Under each corner of a 500 kg machine's cabinet, a plate joins the frame to a levelling foot and a castor; 160 are needed a year. Measured from the cabinet's outer corner, a 60 mm square post with a 35 mm corner radius is welded on top, and 40 mm square tubes run on from it flush with both outer sides; the M16 foot stands at 25, 25 with a lock nut turned up against the plate, and the castor, which swivels within a 54 mm radius with its wheel trailing 20 mm, takes four M6 screws 60 × 42 mm apart around 105, 95. On an uneven floor two diagonal corners carry everything, 2,450 N each, on either the foot or the castor.

The castor sets the size. Its furthest screws lie 135 mm from the corner, so the plate is 150 mm square, with the post's 35 mm radius on the outer corner so that nothing sticks out.

With its wheel trailing inwards, the castor's load acts 75 mm inside the nearer tube. That tube starts where the post ends, 60 mm from the corner, so it holds 90 mm of the plate's width. Taking it alone as support, 2,450 N × 75 mm = 184 N m on a section 90 wide and 8 thick (960 mm³) gives 191 MPa, about four fifths of the yield of S235, which also welds readily to the frame.

The outline is laser-cut, and all five holes are tapped in a jig: M16 for the foot and four M6 for the castor. The M16 thread is only 8 mm long, but the lock nut underneath bears on the plate and carries the load. The other three corners are rounded to 3 mm.

The model, in build123d:

```python
"""Foot plate."""

import itertools
from build123d import *

POST_R = 35
FOOT_PLATE = 150
FOOT_PLATE_T = 8
FOOT_AT = 25
FOOT_THREAD = 16
CASTOR_AT = (105, 95)
CASTOR_HOLES = (60, 42)
UP = (0, 0, 1)
BASE = (Align.CENTER, Align.CENTER, Align.MIN)


def span(size, middle=0):
    return middle - size / 2, middle + size / 2


def grid(*axes):
    """Every point with one of the given x, y and z."""
    return list(itertools.product(*(a if isinstance(a, (tuple, list)) else [a] for a in axes)))


def toward(point, way):
    """A place at the point whose z runs the given way."""
    return Plane(origin=point, z_dir=way).location


def boss(points, way, d, length, mode=Mode.ADD):
    with Locations(*[toward(p, way) for p in points]):
        Cylinder(d / 2, length, align=BASE, mode=mode)


def holes(points, way, d, depth):
    """Holes from the points, the given way. One of a thread's major diameter is tapped."""
    boss(points, way, d, depth, Mode.SUBTRACT)


def corner_plan(size, radius=POST_R, inset=0, small=0):
    """A square with one rounded corner, which lies toward the origin."""
    with BuildSketch() as plan:
        with Locations((size / 2, size / 2)):
            Rectangle(size - 2 * inset, size - 2 * inset)
        corners = plan.vertices().sort_by(lambda v: v.X + v.Y)
        fillet(corners[0], radius)
        if small:
            fillet([v for v in plan.vertices() if max(v.X, v.Y) > size - inset - 0.01], small)
    return plan.sketch


def castor_points(z):
    return grid(span(CASTOR_HOLES[0], CASTOR_AT[0]), span(CASTOR_HOLES[1], CASTOR_AT[1]), z)


with BuildPart() as plate:
    extrude(corner_plan(FOOT_PLATE, small=3), amount=FOOT_PLATE_T)
    holes([(FOOT_AT, FOOT_AT, 0)], UP, FOOT_THREAD, FOOT_PLATE_T)
    holes(castor_points(0), UP, 6, FOOT_PLATE_T)

result = plate.part
```
